A serving robot's floor pan needs a cross member over each pair of castors, 400 a year. Measured from the floor and the robot's centre line, the castors' 60 x 60 mm top plates lie at a height of 85 mm, centred 144 mm to each side, with four M6 holes on a 48 mm square. The member is welded to the pan's side flanges, whose outer faces are 203 mm out and whose top edges are 58 mm up, with notches 14.2 mm wide and 4.2 mm deep on the castor line. Outside the flanges a bumper reaches 60 mm up, and it curves inwards from 21 mm beyond the castor line. One castor may carry 400 N, and its wheel trails 20 mm from the swivel's axis. The rear member also carries a brake-release control on two M4 screws, 27 mm to each side and 19 mm behind the castor line; its foot is 28 mm deep. Floors are washed daily.

The job is a short bridge with its loads close to its ends, so one folded strip does it. It is 5 mm S235, laser cut and bent twice, which welds to the pan and can be coated with it.

A 400 N wheel that swings inwards stands 76 mm from the leg and bends the crown with 24.8 N m. Across two nut holes 48.6 mm of width remains, or 202 mm³, which gives about 123 MPa. The width of 66 mm covers the castor plate and just reaches the back of the control's foot.

Each leg ends in a tab 14 mm wide and 4 mm high. The tab drops into the flange's notch and places the bridge before welding. The legs' lower corners are cut off by 14 mm, because the bumper curves in there. Eight 8.7 mm holes take M6 clinch nuts, so the castors bolt on from below. Both bridges have the two M4 threads, so there is only one part to stock.

The part in FreeCAD (millimetres):

```python
"""Castor bridge."""

import FreeCAD as App
import Part
from FreeCAD import Vector

SIDES = (1, -1)  # left, right
CLINCH = {4: (5.4, 7.9, 2), 6: (8.7, 11, 4)}  # self-clinching nuts: hole in the sheet, body and height
CLINCH_HOLE = {d: hole for d, (hole, _, _) in CLINCH.items()}
PAN_X = 203
PAN_RIM = 58
CASTOR_X = 144
CASTOR_Y = 187
CASTOR_H = 85
CASTOR_BOLTS = 48
BRIDGE_T, BRIDGE_W, BRIDGE_CHAMFER = 5, 66, 14  # its legs' corners clear the bumper
TAB_W, TAB_H = 14, 4  # the bridges' tabs in the pan's flanges
RELEASE_Y = 206
RELEASE_SCREWS = 54


def rounded_block(x, top, radius):
    """A block from -x to x, from the pan's rim up to top, with its two upper side edges rounded."""
    block = Part.makeBox(2 * x, BRIDGE_W, top - PAN_RIM, Vector(-x, -BRIDGE_W / 2, PAN_RIM))
    edges = [e for e in block.Edges
             if abs(e.CenterOfMass.z - top) < 1e-3 and abs(abs(e.CenterOfMass.x) - x) < 1e-3]
    return block.makeFillet(radius, edges)


RELEASE_HOLES = [(s * RELEASE_SCREWS / 2, RELEASE_Y) for s in SIDES]

leg = PAN_X - BRIDGE_T / 2

# A bent strip, with an inside radius of one thickness
bridge = rounded_block(PAN_X, CASTOR_H + BRIDGE_T, 2 * BRIDGE_T).cut(
    rounded_block(PAN_X - BRIDGE_T, CASTOR_H, BRIDGE_T))
corners = [e for e in bridge.Edges
           if abs(e.CenterOfMass.z - PAN_RIM) < 1e-3 and abs(abs(e.CenterOfMass.y) - BRIDGE_W / 2) < 1e-3]
bridge = bridge.makeChamfer(BRIDGE_CHAMFER, corners)

tabs = [Part.makeBox(BRIDGE_T, TAB_W, TAB_H, Vector(s * leg - BRIDGE_T / 2, -TAB_W / 2, PAN_RIM - TAB_H))
        for s in SIDES]
bridge = bridge.multiFuse(tabs).removeSplitter()

holes = [Part.makeCylinder(CLINCH_HOLE[6] / 2, BRIDGE_T + 2,
                           Vector(s * CASTOR_X + i * CASTOR_BOLTS / 2, j * CASTOR_BOLTS / 2, CASTOR_H - 1))
         for s in SIDES for i in SIDES for j in SIDES]
holes += [Part.makeCylinder(2, BRIDGE_T + 2, Vector(x, y - CASTOR_Y, CASTOR_H - 1))
          for x, y in RELEASE_HOLES]  # M4, used on the rear one
bridge = bridge.cut(holes)

result = bridge
Part.show(result)
```
